Three of these grip a round steel blank from outside in a robot's centric gripper. Datum: the gripper's axis and the outer face of the jaw rails.

- Each rail is 34 mm wide, with M5 threads every 8 mm from 37 to 101 mm off the axis; the operator picks one to suit the blank.
- In the innermost thread, with the jaw at its zero, it must touch a 40 mm blank.
- The grip lies 30 to 45 mm out from the rail's face.
- Force 185 N on each, on oily raw steel, thousands of times a week.
- It must hold along the blank, and need no aligning when moved.
- Coolant and chips; low weight, as it counts against the payload.
- 1,200 a year.

If it is round, it needs no aligning, and a worn side can be turned away from the blank. The radius follows from the innermost thread: 37 − 20 = 17 mm. One countersunk M5 screw centres it.

To save weight it is a cup, 47 mm high, with a 1.5 mm wall and a 4 mm floor; the screw goes in through the open end. Fourteen grooves, 0.4 mm deep at 1.2 mm pitch, leave narrow teeth across the direction of slip.

The wall is thinnest at the grooves, 1.1 mm. With 185 N over 16.4 mm of contact, the ring bends with about 0.24 × 11.3 × 16 = 43 N mm per mm, or some 215 MPa. Hardened to 50 HRC, 420 stainless takes that easily, keeps its teeth on raw steel and resists coolant.

It is turned, grooved, hardened and tumbled hard, so that the teeth lose only their burrs.

The part in build123d (millimetres):

```python
"""Finger. A hardened cup, serrated toward its tip; its countersunk screw centres it on the rail.

Z is the finger's own axis, not the gripper's, and runs outward from the rail's face.
"""

from typing import NamedTuple
from build123d import *

CLEARANCE = {2.5: 2.9, 3: 3.4, 4: 4.5, 5: 5.5, 6: 6.6, 8: 9, 10: 11}
SUNK_HEAD = 2.24  # ISO 10642: head across, in thread diameters
LEAD = 0.5  # lead-in chamfer
FINGER_R, FINGER_HEIGHT = 17, 47
FINGER_BORE, FINGER_FLOOR, FINGER_SCREW = 31, 4, 5
FINGER_TEETH, TOOTH_PITCH, TOOTH_GAP, TOOTH_DEPTH, FIRST_TOOTH = 14, 1.2, 0.8, 0.4, 2.2  # from the tip
Z = Vector(0, 0, 1)


def outline(points, plane=Plane.XZ):
    """A closed sketch through points; a third number rounds that corner."""
    with BuildSketch(plane) as sketch:
        Polygon(*[point[:2] for point in points], align=None)
        for u, v, radius in (point for point in points if len(point) == 3):
            fillet(sketch.vertices().sort_by_distance((u, v, 0))[0], radius)
    return sketch.sketch


def ring_profile(inner, outer, start, end):
    return [(inner, start), (outer, start), (outer, end), (inner, end)]


def turned(profile):
    """A body of revolution about Z through (radius, z) points."""
    with BuildPart() as body:
        revolve(outline(profile), Axis.Z)
    return body.part


class Drilling(NamedTuple):
    """A drilled hole: depth is that of the full diameter, sink the countersink across."""
    at: Vector
    along: Vector
    d: float
    depth: float
    sink: float = 0
    thread: float = 0
    thread_depth: float = 0
    pitch: float = 0
    reamed: bool = False


def clear(at, along, size, wall, sunk=False):
    return Drilling(Vector(at), along, CLEARANCE[size], wall + 0.5, SUNK_HEAD * size * sunk)


def drill(holes):
    """Cuts the holes from the part that is being built."""
    cutters = []
    for hole in holes:
        r, mouth_r = hole.d / 2, (hole.thread or hole.d) / 2
        mouth = [(hole.sink / 2 + 0.2, -0.2), (mouth_r, hole.sink / 2 - mouth_r)] if hole.sink else [(mouth_r, -0.2)]
        if hole.thread:
            mouth += [(mouth_r, hole.thread_depth), (r, hole.thread_depth)]
        cutter = turned([(0, -0.2), *mouth, (r, hole.depth), (0, hole.depth + 0.6 * r)])
        cutters.append(Plane(hole.at, z_dir=hole.along).location * Rot(0, 0, 45) * cutter)
    add(cutters, mode=Mode.SUBTRACT)


FINGER_PROFILE = [(0, 0), (FINGER_R - LEAD, 0), (FINGER_R, LEAD), (FINGER_R, FINGER_HEIGHT - 1), (FINGER_R - LEAD, FINGER_HEIGHT),
                  (FINGER_BORE / 2, FINGER_HEIGHT), (FINGER_BORE / 2, FINGER_FLOOR, 1), (0, FINGER_FLOOR)]
FINGER_HOLE = clear((0, 0, FINGER_FLOOR), -Z, FINGER_SCREW, FINGER_FLOOR, sunk=True)
FINGER_GROOVES = [FINGER_HEIGHT - FIRST_TOOTH - k * TOOTH_PITCH for k in range(FINGER_TEETH)]

with BuildPart() as finger:
    revolve(outline(FINGER_PROFILE), Axis.Z)
    with Locations([Z * z for z in FINGER_GROOVES]):
        add(turned(ring_profile(FINGER_R - TOOTH_DEPTH, FINGER_R + 1, 0, TOOTH_GAP)), mode=Mode.SUBTRACT)
    drill([FINGER_HOLE])

result = finger.part
```
